A camera has to ride beside a robot's gripper. This part sits between the tool face and the gripper and gives the camera's bracket a place to hold. The datum is the tool face, with z toward the gripper.

- Tool face, ISO 9409-1-50-4-M6: a 62.96 mm pilot with a 78 mm shoulder 6 mm behind its face. Four M6 threads on a 50 mm circle at 45°, and a 6 mm dowel at x = 25 that stands 7 mm proud.
- Gripper: 65 mm across, same pattern. Its four long M6 screws pass through this part, and the dowel must enter it by 2 mm.
- Camera bracket: a flat sheet on the plane y = −11.5, with two M3 screws at x = 49 and 57, z = 0.5. Camera and bracket weigh about 0.1 kg.
- The robot carries 5 kg, so every millimetre the gripper moves out costs torque.
- 300 a year.

The bracket's screws enter an edge, which wants a thick plate, while the gripper wants a thin one. A recess solves it. The plate is 9 mm thick, but 4 mm of that reaches back round the tool face's pilot, so the gripper moves out by only 5 mm. The dowel then still enters it by 2 mm, and the rim stays 2 mm clear of the shoulder.

The recess is 63.04 mm across and centres the adapter on the pilot; the rim round it is 2.5 mm thick. The body is 68 mm across, a little more than the gripper. An arm 23 mm wide reaches out to x = 62, and its side is the bracket's plane. The two M3 threads there sit in the middle of the 9 mm edge. Radii of 7 mm join arm and body.

It isn't round, and 300 a year justify no mould, so it is milled from 6061-T6 plate. The M6 holes are 6.6 mm, and the dowel hole is reamed 0.04 mm large. Tumbling and anodising finish it.

The model, in CadQuery:

```python
"""Gripper adapter. z = 0 is the open end of its rim, so the tool face lies at z = 4; z runs toward the gripper."""

import math
import cadquery as cq

SLIP = 0.04
LEAD_IN = 0.5
PITCH = {2: 0.4, 2.5: 0.45, 3: 0.5, 4: 0.7, 5: 0.8, 6: 1, 8: 1.25}
CLEARANCE = {3: 3.4, 4: 4.5, 5: 5.5, 6: 6.6, 8: 9}
POINT = 140  # drills
DOWEL = (6, 12)
FLANGE_Z = 47
ISO_PILOT = 63
ISO_CIRCLE = 50
ADAPTER_D, ADAPTER_Z, ADAPTER_T, ARM_END, ARM_W = 68, 43, 9, 62, 23
ADAPTER_BORE = ISO_PILOT + SLIP
CHEEK_SCREWS = (49, 57)


def tapped(thread, depth):
    """depth: how far the screw goes into a blind hole."""
    pitch = PITCH[thread]
    r, drill_r = thread / 2, (thread - pitch) / 2
    tap_depth, end = depth + 2 * pitch, depth + 4 * pitch
    tip = end + drill_r / math.tan(math.radians(POINT / 2))
    return (
        cq.Workplane("XY")
        .polyline([(0, 0), (r, 0), (r, tap_depth), (drill_r, tap_depth), (drill_r, end), (0, tip)])
        .close()
        .revolve(360, (0, 0, 0), (0, 1, 0))
    )


floor = FLANGE_Z - ADAPTER_Z

bore = (
    cq.Workplane("XZ")
    .polyline([
        (0, 0),
        (ADAPTER_BORE / 2 + LEAD_IN, 0),
        (ADAPTER_BORE / 2, LEAD_IN),
        (ADAPTER_BORE / 2, floor),
        (0, floor),
    ])
    .close()
    .revolve(360, (0, 0, 0), (0, 1, 0))
)

adapter = (
    cq.Workplane("XY")
    .circle(ADAPTER_D / 2)
    .extrude(ADAPTER_T)
    .union(cq.Workplane("XY").box(ARM_END, ARM_W, ADAPTER_T, centered=(False, True, False)))
    .edges("|Z and (not >X)")
    .fillet(7)
    .cut(bore)
)

adapter = (
    adapter.faces(">Z")
    .workplane(origin=(0, 0, 0))
    .polarArray(ISO_CIRCLE / 2, 45, 360, 4)
    .hole(CLEARANCE[6])
)
adapter = (
    adapter.faces(">Z")
    .workplane(origin=(0, 0, 0))
    .pushPoints([(ISO_CIRCLE / 2, 0)])
    .hole(DOWEL[0] + SLIP)
)

for x in CHEEK_SCREWS:
    adapter = adapter.cut(tapped(3, 5).translate((x, -ARM_W / 2, ADAPTER_T / 2)))

result = adapter
```
